- Job: close the rear of an air cylinder and stop the returning piston.
- Datum: the cap's rear face, Z toward the piston; mm.
- Cylinder: a 21 recess up to Z 0.6, then a 20° cone (to the axis) with rounded edges, down to a 20 bore at Z 2.0.
- Circlip 21×1 bears on the rear face. Its 22 groove has square edges, and the cap and its seal must pass it.
- O-ring 17×1.5, which must seal in the 20 bore.
- Piston boss, 8 across, lands at Z 4.7 with up to 165 N.
- Air at 0.7 MPa pushes the cap back with 220 N.
- Fitted from the rear by pushing; 30,000 a year.

Everything here is round, so the cap is turned from 6061 bar and anodised. It stays solid, 4.7 mm thick, to take both the air and the piston's landing.

The O-ring groove is 17.6 mm across its floor and 2 mm wide. In the 20 mm bore that leaves 1.2 mm for a 1.5 mm cord, a squeeze of about a fifth. On the cap the ring measures 17.6 + 3 = 20.6 mm, so it passes the 21 mm recess and the sharp circlip groove untouched.

A short rim of 20.94 mm centres the cap in the recess before the ring reaches the cone. The cap's own 20° flank matches the seat, with 0.1 mm of float to the circlip. Ahead of the groove, a 19.85 mm nose with a tapered tip finds the bore.

CAD program (OpenSCAD, mm):

```openscad
// Cap.

$fn = 96;

BORE_D = 20;
RECESS_D = 21;
CAP_T = 4.7;
CAP_PLAY = 0.06;
SEAT_ANGLE = 20;
// the nose ahead of the O-ring, its lead-in, and the groove
CAP_LAND = 0.8;
CAP_LEAD_L = 0.5;
CAP_GROOVE_D = 17.6;
CAP_GROOVE_W = 2;
PISTON_PLAY = 0.15;
SEAT_SLOPE = tan(SEAT_ANGLE);
SEAT_L = (RECESS_D - BORE_D) / 2 / SEAT_SLOPE;
CAP_GROOVE_AT = CAP_T - CAP_LAND - CAP_GROOVE_W;
CAP_RIM_L = CAP_GROOVE_AT - SEAT_L;

// The cap's outside before its groove, as radius and height: the rim that centres it, the seating cone, the nose and its lead-in.
function cap_flank() =
    let (rim = (RECESS_D - CAP_PLAY) / 2, nose = (BORE_D - PISTON_PLAY) / 2)
    [
        [rim, 0],
        [rim, CAP_RIM_L],
        [nose, CAP_RIM_L + (rim - nose) / SEAT_SLOPE],
        [nose, CAP_T - CAP_LEAD_L],
        [nose - CAP_LEAD_L * SEAT_SLOPE, CAP_T]
    ];

module cap() {
    rotate_extrude()
        difference() {
            polygon(concat([[0, 0]], cap_flank(), [[0, CAP_T]]));
            translate([CAP_GROOVE_D / 2, CAP_GROOVE_AT])
                square([RECESS_D / 2, CAP_GROOVE_W]);
        }
}

cap();
```
